This body nods between the two cheeks of a robot's wrist and carries the last motor and gearbox. Datum: where the tilt axis (x) crosses the tool axis (z).
- Cheeks at x = ±96; behind the tilt axis there are 112 mm of swing room.
- Left seat, x = −90: a gear wheel with a 77.9 mm spigot, seven M12 screws on a 58 mm circle reaching 18 mm in, and a 10 mm dowel. A 0.2 mm diamond-coated friction shim lies between, so that the screws hold the peak torque.
- Right seat, x = 90: a journal with the same spigot, six M8 on 60 mm, and leads through its 36 mm bore.
- Front, z = 140: gearbox pilot 145.9 × 10 mm, flange 184 mm, twelve M8 on 166 mm.
- The motor, 90 mm square, hangs from the gearbox back to z = −83; its plugs reach x = 55.
- A 150 mm cover closes the back at z = −60 with four M5 on 136 mm. It is hollow, to clear the motor, and reaches z = −89.
- Gauge pins find zero: one passes the right cheek into an 8 mm hole at z = 98; a second 8 mm hole, at y = −92, z = 126, pairs with one in the tool flange.
- Tilt torque 1,650 N m, peaks 3,300. IP67. 500 a year.

Everything bolts to this piece from four sides, so it is one ductile iron casting round a core, milled on those sides. Bolted plates would add joints to seal and to align.

The pocket is 116 × 104 mm. It passes the motor with 7 mm above and below, and its plugs with 3 mm. That leaves 32 mm of iron behind each side seat, so the M12 holes end before the pocket, and water that creeps in under the gear wheel cannot reach the motor through them. Only a 32 mm hole on the right breaks through, for the leads. The joint round it is open to the gap beside the cheek, and bare metal there would let water creep to the motor's plugs and miss IP67. So the whole 78 mm seat is coated with anaerobic flange sealant before the journal is bolted on; the screws squeeze it out until metal meets metal, and the journal sits where it would sit dry.

The side bosses are faced at 94 mm, 2 mm clear of the cheeks, and each has a 78 mm pilot 4 mm deep. Towards the gearbox the body grows to 184 mm across, to match its flange and give the M8 threads a wall. The back is drawn in, so that its edge swings about 97 mm from the tilt axis, inside the 112 allowed; the cover behind it swings 108, which leaves 4 mm.

The part in CadQuery (millimetres):

```python
"""Tilting body."""

import math
import cadquery as cq

STOCK = 3
LEAD_IN = 1
PITCH = {5: 0.8, 8: 1.25, 12: 1.75}
DOWEL_D, DOWEL_LONG, ZERO_PIN = 10, 24, 8
REDUCER_BODY = 146
CASE_PILOT = 10
TILT_BACK, TILT_FACE, TILT_R, TILT_SEAT, TILT_PILOT = -60, 140, 92, 90, 78
TILT_LEAD_HOLE = 32
TILT_POCKET = (116, 104, 24)


def outline(plane, corners):
    """A polygon through (x, y), or (x, y, radius) where the corner is rounded; the first one is sharp."""
    points = [cq.Vector(c[0], c[1]) for c in corners]
    wire = cq.Workplane(plane).moveTo(points[0].x, points[0].y)
    for k in range(1, len(corners)):
        p = points[k]
        if len(corners[k]) > 2:
            r = corners[k][2]
            a = (points[k - 1] - p).normalized()
            b = (points[(k + 1) % len(points)] - p).normalized()
            half = a.getAngle(b) / 2
            start = p + a * (r / math.tan(half))
            middle = p + (a + b).normalized() * (r / math.sin(half) - r)
            end = p + b * (r / math.tan(half))
            wire = wire.lineTo(start.x, start.y).threePointArc((middle.x, middle.y), (end.x, end.y))
        else:
            wire = wire.lineTo(p.x, p.y)
    return wire.close()


def spun(profile):
    """Revolves (radius, z) about Z."""
    return cq.Workplane("XZ").polyline(profile).close().revolve(360, (0, 0, 0), (0, 1, 0)).val()


def placed(tool, spots):
    """The tool at every point of a workplane."""
    return spots.eachpoint(lambda loc: tool.moved(loc), True)


def point(core):
    """Length of a drill's point."""
    return core / 2 / math.tan(math.radians(59))


def tapped(size, grip, length):
    """A thread for a bolt, and the drill that goes before the tap."""
    pitch = PITCH[size]
    core = round(size - pitch + 0.01, 1)
    full = length - grip + 2 * pitch
    deep = full + 3 * pitch
    return spun([(0, 0), (size / 2, 0), (size / 2, -full), (core / 2, -full), (core / 2, -deep), (0, -deep - point(core))])


def reamed(d, depth, above=0):
    core, deep = d - 0.2, depth + 1
    return spun([(0, above), (d / 2, above), (d / 2, -deep), (core / 2, -deep), (0, -deep - point(core))])


def bore(d, depth):
    r = d / 2
    return spun([(0, -depth), (r, -depth), (r, -LEAD_IN), (r + LEAD_IN, 0), (r + LEAD_IN, 1), (0, 1)])


def side(way, out=0):
    return cq.Workplane(cq.Plane((way * (TILT_SEAT + out), 0, 0), (0, 0, -1), (way, 0, 0)))


ZERO_5_AT = 98  # ahead of axis 5, through the right cheek into the tilting body
top = cq.Workplane("XY", origin=(0, 0, TILT_FACE))
back = cq.Workplane(cq.Plane((0, 0, TILT_BACK), (1, 0, 0), (0, 0, -1)))

# outside
body = outline("YZ", [
    (0, TILT_BACK),
    (81 - 7 * 6 / 9, TILT_BACK),
    (81, TILT_BACK + 6, 12),
    (86, 0, 200),
    (86, 70, 60),
    (TILT_R, 96, 40),
    (TILT_R, TILT_FACE),
    (0, TILT_FACE),
]).revolve(360, (0, 0, 0), (0, 1, 0))
for way in (-1, 1):
    boss = cq.Solid.makeCone(50, 50 - 3 * 44 / 47, 44, cq.Vector(way * (TILT_SEAT - 40), 0, 0), cq.Vector(way, 0, 0))
    body = body.union(cq.Workplane(obj=boss))

# inside
wide, high, radius = TILT_POCKET
pocket = cq.Workplane("XY").box(wide, high, 160).edges("|Z").fillet(radius)
room = (
    cq.Workplane("XY", origin=(0, 0, 74))
    .circle(REDUCER_BODY / 2 - STOCK)
    .extrude(86)
    .faces("<Z").edges().fillet(5)
)
body = body.cut(pocket).cut(room)

# reducer 6
body = body.cut(placed(bore(REDUCER_BODY, CASE_PILOT + 1), top))
body = body.cut(placed(tapped(8, 18, 30), top.polarArray(166 / 2, 15, 360, 12)))

# trunnion pilots
for way in (-1, 1):
    body = body.cut(placed(bore(TILT_PILOT, 4), side(way, 4)))

# lead hole
body = body.cut(side(1).circle(TILT_LEAD_HOLE / 2).extrude(-33))  # flange sealant on the whole seat round it keeps water out

# cover
body = body.cut(placed(tapped(5, 6, 16), back.polarArray(136 / 2, 0, 360, 4)))

# zero holes: seats, a pair across each joint, whose gauge pins line up when the axis stands at zero
zero_hole = reamed(ZERO_PIN, 10, above=1)
body = body.cut(placed(zero_hole, cq.Workplane("YZ", origin=(TILT_R, 0, ZERO_5_AT))))
body = body.cut(placed(zero_hole, cq.Workplane("XZ", origin=(0, -TILT_R, TILT_FACE - 14))))

# axis 5 wheel: seven bolts and a dowel
body = body.cut(placed(tapped(12, 42, 60), side(-1).polarArray(58 / 2, 45, 270, 7)))
body = body.cut(placed(reamed(DOWEL_D, DOWEL_LONG / 2), side(-1).pushPoints([(29, 0)])))

# trunnion
body = body.cut(placed(tapped(8, 29, 40), side(1).polarArray(60 / 2, 30, 360, 6)))

result = body
```
